This case holds a two-stage wheel drive. Datum: output axis on the face where the lid closes; x toward the motor, z outward, in mm.

- Axes: output x = 0, layshaft 85, motor 170.
- Gears: tip radius 65 at x = 0, z = 1 to 26; 66 at x = 85, z = 30 to 50; motor pinion 23, to z = 56.
- Bearings: 6006 at x = 0, 6204 at x = 85, both starting at z = 52. The lid holds the others. Seat load up to 4 kN.
- Output seal 36 x 47 x 7. A turning flange starts at z = 78.
- Motor face at z = 74: spigot 110, four M8 on a 145 circle. The pinion comes with the motor.
- Supports at y = ±92: M8 at x = 12 and 73, z = 25 and 58.
- The lid-side bearing is pressed on to the layshaft with 7 kN, which must not pass through the 6204.
- Half a litre of oil. In the vehicle x rises at 40° toward the motor and z is level; +y is the upper side on one wheel of an axle and the lower on the other.
- Eight a year, for left and right wheels.

Eight cases a year do not pay for a casting pattern, so I mill them from 6061-T6 plate, 74 mm deep. The bearing seats and dowel holes come from one set-up, which keeps the axes true to the lid. The shape is symmetrical about y = 0, so one case serves left and right.

The gear room has a radius of 69 mm, at least 3 mm clear of the wheels, with a 7 mm wall. Its floor at z = 52 leaves 22 mm for the seats. At 4 kN the 6204's seat bears 4,000 / (47 x 14) = 6 MPa.

A 24 mm hole behind the layshaft lets an anvil carry the pressing force. A 28 mm seat, 4 mm deep, then takes a sealing cap. The motor's opening is 60 mm wide, so the 46 mm pinion passes through. Every seat has a 0.8 mm lead-in. M10 threads in the walls take breather and oil plugs.

The part in build123d (millimetres):

```python
"""Gearbox case."""

from math import acos, cos, degrees, radians, sin
from build123d import *

DOWEL_FIT = 0.03  # a dowel's hole is reamed this much under size to hold it, or over size to slip on it
BEARING_FIT = 0.012  # interference of a bearing on its shaft (k5) and in a fixed seat (N7); its play in a floating one (H7)
LEAD_IN = 0.8  # chamfer at the mouth of a seat
PITCH = {3: 0.5, 4: 0.7, 5: 0.8, 6: 1, 8: 1.25, 10: 1.5, 12: 1.75}
TAP_DRILL = {3: 2.5, 4: 3.3, 5: 4.2, 6: 5, 8: 6.8, 10: 8.5, 12: 10.2}
SIDES = (-1, 1)
FAST_MODULE, MOTOR_TEETH, LAY_WHEEL_TEETH = 2, 21, 64
SLOW_MODULE, LAY_PINION_TEETH, OUTPUT_TEETH = 2.5, 18, 50
LAY_X = SLOW_MODULE * (LAY_PINION_TEETH + OUTPUT_TEETH) / 2
MOTOR_X = LAY_X + FAST_MODULE * (MOTOR_TEETH + LAY_WHEEL_TEETH) / 2
CASE_H = 74
CASE_FLOOR = 52
GEAR_ROOM_R, MOTOR_ROOM_R, CASE_WALL, RIB_R = 69, 59, 7, 9
CASE_SCREWS = [(-77, 0), (MOTOR_X + 67, 0)] + [(x, s * y) for x, y in ((-8, 80), (93, 80), (180, 66)) for s in SIDES]
CASE_DOWELS = [(LAY_X / 2, s * 80) for s in SIDES]
DOWEL_DEPTH = 10
PAD_Y, PAD_SCREW_X, PAD_SCREW_Z, PAD_THREAD = 92, (12, 73), (25, 58), 17
PLUG_Z, LEVEL_PLUG_X, LEVEL_PLUG_Y, BOSS_R = 42, 122, 80, 11  # the upper of the two plugs fills, the lower gives the oil's level
B6204 = (20, 47, 14)
B6006 = (30, 55, 13)
SEAT_6204 = B6204[1] + BEARING_FIT
SEAT_6006 = B6006[1] - BEARING_FIT
SEAL, SEAL_SHOULDER = (36, 47, 7), 44  # DIN 3760
ANVIL_WAY, END_CAP = 24, (28, 4)  # an anvil reaches the layshaft's end through this hole, which an end cap VK 28 x 4 then closes
MOTOR_BORE = 60
MOTOR_RECESS = 7
MOTOR_SPIGOT = 110
MOTOR_PCD = 145
MOTOR_THREAD = 16
UP = (Align.CENTER, Align.CENTER, Align.MIN)
CUT = Mode.SUBTRACT


def polar(r, angle):
    return r * cos(radians(angle)), r * sin(radians(angle))


def circle_of(d, count, start=0):
    return [polar(d / 2, start + 360 * k / count) for k in range(count)]


def shifted(points, by):
    return [(x + by[0], y + by[1]) for x, y in points]


def boss(d, start, end, points=((0, 0),), plane=Plane.XY, mode=Mode.ADD):
    """Cylinders on the plane's points, between two heights along its normal."""
    with Locations([plane.location * Pos(x, y, min(start, end)) for x, y in points]):
        Cylinder(d / 2, abs(end - start), align=UP, mode=mode)


def bore(d, start, end, points=((0, 0),), plane=Plane.XY):
    boss(d, start, end, points, plane, CUT)


def tapped(d, mouth, end, points=((0, 0),), plane=Plane.XY):
    """Blind threads from mouth to end; the tap drill goes two pitches further."""
    bore(d, mouth, end, points, plane)
    bore(TAP_DRILL[d], mouth, end + 2 * PITCH[d] * (1 if end > mouth else -1), points, plane)


def lead_in(d, mouth, inward, points=((0, 0),), plane=Plane.XY, size=LEAD_IN):
    """Chamfers the mouth of a bore that runs on up (1) or down (-1) the plane's normal."""
    with Locations([plane.location * Pos(x, y, mouth) * Rot(90 - 90 * inward, 0, 0) for x, y in points]):
        Cone(d / 2 + size, d / 2, size, align=UP, mode=CUT)


def outline(points, r=0, mode=Mode.ADD):
    """A polygon in the sketch, with its corners rounded by r."""
    area = sum(a[0] * b[1] - a[1] * b[0] for a, b in zip(points, [*points[1:], points[0]]))
    with BuildSketch() as shape:
        Polygon(*(points if area > 0 else points[::-1]), align=None)
        if r:
            fillet(shape.vertices(), r)
    add(shape.sketch, mode=mode)


def mirrored_in_y(points):
    return [*points, *((x, -y) for x, y in reversed(points) if y)]


ALONG_X = Plane.YZ  # points are (y, z), heights are x
ALONG_Y = Plane.ZX  # points are (z, x), heights are y


def case_plan(wall):
    """The room round the gears, grown by wall."""
    big, small = GEAR_ROOM_R + wall, MOTOR_ROOM_R + wall
    lean = degrees(acos((big - small) / (MOTOR_X - LAY_X)))
    (ax, ay), (bx, by) = polar(big, lean), polar(small, lean)
    with Locations((LAY_X / 2, 0)):
        SlotCenterToCenter(LAY_X, 2 * big)
    outline(mirrored_in_y([(LAY_X + ax, ay), (MOTOR_X + bx, by)]))
    with Locations((MOTOR_X, 0)):
        Circle(small)


def gear_room(z):
    with BuildSketch(Plane.XY.offset(z)) as room:
        case_plan(0)
    return room.sketch


MOTOR_SCREWS = shifted(circle_of(MOTOR_PCD, 4, 45), (MOTOR_X, 0))


def case_outside():
    """Wall, screw ribs, the two mounting pads, and bosses for the plugs and the motor's screws."""
    with BuildSketch() as plan:
        case_plan(CASE_WALL)
        with Locations((LAY_X / 2, 0)):
            RectangleRounded(LAY_X + 36, 2 * PAD_Y, RIB_R)
        with Locations(CASE_SCREWS):
            Circle(RIB_R)
        with Locations(MOTOR_SCREWS + [(LEVEL_PLUG_X, s * (LEVEL_PLUG_Y - BOSS_R)) for s in SIDES]):
            Circle(BOSS_R)
        offset(amount=10)
        offset(amount=-10)
    return plan.sketch


with BuildPart() as case:
    extrude(case_outside(), CASE_H)
    extrude(gear_room(0), CASE_FLOOR, mode=CUT)
    for x, seat, width in ((0, SEAT_6006, B6006[2]), (LAY_X, SEAT_6204, B6204[2])):
        bore(seat, CASE_FLOOR, CASE_FLOOR + width, [(x, 0)])
        lead_in(seat, CASE_FLOOR, 1, [(x, 0)])
    bore(39, CASE_FLOOR, CASE_FLOOR + B6204[2] + 2, [(LAY_X, 0)])
    for x, through, seat, depth in ((0, SEAL_SHOULDER, SEAL[1], SEAL[2]), (LAY_X, ANVIL_WAY, *END_CAP), (MOTOR_X, MOTOR_BORE, MOTOR_SPIGOT, MOTOR_RECESS)):
        bore(through, CASE_FLOOR, CASE_H, [(x, 0)])
        bore(seat, CASE_H - depth, CASE_H, [(x, 0)])
        lead_in(seat, CASE_H, -1, [(x, 0)])
    tapped(8, CASE_H, CASE_H - MOTOR_THREAD, MOTOR_SCREWS)
    tapped(6, 0, 14, CASE_SCREWS)
    bore(6 - DOWEL_FIT, 0, DOWEL_DEPTH + 1, CASE_DOWELS)
    for s in SIDES:
        tapped(8, s * PAD_Y, s * (PAD_Y - PAD_THREAD), [(z, x) for x in PAD_SCREW_X for z in PAD_SCREW_Z], ALONG_Y)
    bore(10, -100, MOTOR_X + 100, [(0, PLUG_Z)], ALONG_X)  # drain and breather
    bore(10, -PAD_Y, PAD_Y, [(PLUG_Z, LEVEL_PLUG_X)], ALONG_Y)

result = case.part
```
